A robot's body shell overhangs its wheels. This panel closes the shell underneath, while the chassis tub in the middle stays open upward for motors that rise out of it. The origin lies midway between the wheels, y forward.

- Shell: inside 496 x 866 mm with 68 mm corners, its middle at y = 40. Welded all round.
- Tub: 286 mm wide inside. Its side flanges are flat from x = 149 to 176, and its end walls stand at y = 300 to 302 both ways.
- M6 threads in the flanges at x = 162 both sides, and y = 0, 100, 190 and 285 both ways. Allow 0.7 mm of scatter.
- Tyres turn 12 mm below.
- Two 40 x 20 mm brush uprights slide past at x = 129 both sides, against the shell's rear wall. Above the panel each runs in a roofed pocket, 42 x 21 mm inside, which is welded to panel and wall and keeps spray out of the body.
- Two cable grommets for 12 mm holes, at (-20, -372) and (-100, 370).
- Stones and spray from below. 100 a year.

It can be a single flat sheet, since flanges and end walls share one level. I use 2 mm 5052, which welds to the shell and, beside the wheels, spans only about 72 mm from flange to wall.

The outline is 495.6 x 865.6 mm, so it drops into the shell with 0.2 mm all round for the weld. The opening is 290 x 596 mm. That clears the tub's full inside width for the motors, and still lies over the end walls' top edges, where a film of sealant can close the joint.

Fourteen 7.5 mm holes sit over the flange threads and give M6 screws 0.75 mm each way. At the rear edge two notches, 42 mm wide and 21 mm deep, let the uprights slide with 1 mm of play. Two 12 mm holes take the grommets. Everything is cut by laser in one setting, with no bends.

The part in OpenSCAD (millimetres):

```openscad
// Shell floor. Closes the shell over the wheels, and leaves the tub open.

$fn = 192;

// the two usual sheet thicknesses
SKIN = 2;
PLATE = 3;
TUB_W = 292;
TUB_L = 600;
TUB_IN = TUB_W / 2 - PLATE;
LIP_X = 162;
LIP_SCREW_Y = [-100, 0, 100];
MOUNT_Y = [-285, -190, 190, 285];
LEAD_HOLE = 12;
BUMPER_Y = 390;
BODY_W = 500;
BODY_REAR = -395;
BODY_R = 70;
BODY_L = 870;
BODY_MID = BODY_REAR + BODY_L / 2;
SLOT_X = 129;
GUIDE = [42, 21];
BRUSH_LEAD_AT = [-20, -372];
BUMPER_LEAD_AT = [-100, BUMPER_Y - 20];
HANGER_Y = BODY_REAR + SKIN;
SIDES = [-1, 1];

function lip_holes() =
    [for (s = SIDES, y = concat(LIP_SCREW_Y, MOUNT_Y)) [s * LIP_X, y]];

// Plain holes
module holes(points, d) {
    for (p = points)
        translate(p) circle(d = d);
}

module rounded_rectangle(w, l, r) {
    offset(r = r) square([w - 2 * r, l - 2 * r], center = true);
}

module floor_plate() {
    linear_extrude(height = SKIN)
        difference() {
            translate([0, BODY_MID])
                rounded_rectangle(BODY_W - 2 * SKIN - 0.4, BODY_L - 2 * SKIN - 0.4, BODY_R - SKIN);
            rounded_rectangle(2 * TUB_IN + 4, TUB_L - 2 * SKIN, 5);
            for (s = SIDES)
                translate([s * SLOT_X, HANGER_Y])
                    rounded_rectangle(GUIDE[0], 2 * GUIDE[1], SKIN);
            holes(lip_holes(), 7.5);
            holes([BRUSH_LEAD_AT, BUMPER_LEAD_AT], LEAD_HOLE);
        }
}

floor_plate();
```
